Two parts, one a side, hang a measuring frame from a locomotive bogie, and must still catch it if their bolts fail. Take the bogie's M20 bolt as datum: a 40 mm headed pin lies 61 mm outboard and 40 mm above it, and is pushed in lengthwise once the part is in place. Behind the part is the frame's 20 mm flange, whose six M12 bolts come through from the rear at 14 and 94 mm inboard and at 63, 143 and 223 mm below. Each part sees 21 kN down in the worst shock and 1.55 kN along the track, acting 854 mm below the datum, with smaller loads reversing ten million times in all weathers. Build 24 a year.

If the bolts go, the pin must hold the plate without help, so the plate wraps round it. The notch is 42 mm wide and 58 mm high, and opens inboard only by 26 mm, through which a 40 mm pin cannot escape. The notch's top lies 62 mm above the datum, and the pin's 60 mm. The M20's play in its hole can let the plate down 1 mm, which still leaves 1 mm for the pin to go in; a notch that ended level with the pin would then foul it by 1 mm.

The load then passes round the notch in an arm 70 mm wide and 20 mm thick: 21 kN × 56 mm / 16,300 mm³ + 21 kN / 1,400 mm² = 87 MPa from the downward load alone. The notch's inner corners have 10 and 20 mm radii to spread it.

Along the track, the net 210 mm across the M20 hole would see 1.55 kN × 854 mm / 14,000 mm³ = 95 MPa if evenly loaded, even without the flange behind.

The plate is S355, 276 × 390 mm. Its 20 mm also gives the M12 bolts full threads, so no nuts stand in front. A 22 mm hole takes the M20. Laser cutting gives the outline; the mill breaks the edges so that paint stays on them.

The model, in CadQuery:

```python
"""Ear plate. The origin is the middle of the six M12 holes, on the rear face, 54 mm inboard of the M20 bolt and 143 mm below it.
X runs outboard, Y up and Z to the front. The other side's plate is the same one turned over: its origin is on the front face, and Z runs to the rear.
The constants give places on the whole frame: Y out from its middle, Z up from its lower end."""

import cadquery as cq

THICK = 20
HEAD_PLATE_Z = 931
LEG_H = 206
EAR_BOLT_Y, EAR_BOLT_PITCH = 742, 80
EAR_IN, EAR_OUT, EAR_HEEL, EAR_NECK, EAR_SHOULDER_Y = 672, 948, 808, 836, 730
EAR_TOP, EAR_KNEE, EAR_SHOULDER, EAR_SLOPE_TOP, EAR_SLOPE_FOOT, EAR_R = 1218, 985, 1110, 1092, 1018, 32
NOTCH_W, NOTCH_LIP, NOTCH_FLOOR = 42, 1136, 1078  # hooks over the bogie's 40 mm pin, ISO 2341 B, which catches the frame if the bolts fail
EAR_HOLE_Y, EAR_HOLE_Z, EAR_HOLE_D = 796, 1074, 22  # an M20 bolt clamps ear and flange to the bogie's lug behind them


def outline(points, thick):
    """A plate through corners (x, y, radius)."""
    plate = cq.Workplane("XY").polyline([p[:2] for p in points]).close().extrude(thick)
    for x, y, radius in points:
        if radius:
            plate = plate.edges(cq.selectors.NearestToPointSelector((x, y, thick / 2))).fillet(radius)
    return plate


bottom, notch = HEAD_PLATE_Z - LEG_H / 2, EAR_NECK + NOTCH_W
edge = [(EAR_IN, bottom, 10), (EAR_HEEL, bottom, 20), (EAR_OUT, EAR_KNEE, 20), (EAR_OUT, EAR_TOP, EAR_R), (EAR_NECK, EAR_TOP, EAR_R),
        (EAR_NECK, NOTCH_LIP, 3), (notch, NOTCH_LIP, 10), (notch, NOTCH_FLOOR, 20), (EAR_NECK, NOTCH_FLOOR, 20), (EAR_NECK, EAR_SHOULDER, 6),
        (EAR_SHOULDER_Y, EAR_SHOULDER, 3), (EAR_SHOULDER_Y, EAR_SLOPE_TOP, 20), (EAR_IN, EAR_SLOPE_FOOT, 40)]
ear = (
    outline([(y - EAR_BOLT_Y, z - HEAD_PLATE_Z, r) for y, z, r in edge], THICK)
    .faces(">Z").workplane(origin=(0, 0, THICK))
    .pushPoints([(EAR_HOLE_Y - EAR_BOLT_Y, EAR_HOLE_Z - HEAD_PLATE_Z)])
    .hole(EAR_HOLE_D)
    .faces(">Z").workplane(origin=(0, 0, THICK))
    .rarray(EAR_BOLT_PITCH, EAR_BOLT_PITCH, 2, 3)
    .hole(12)
)

result = ear
```
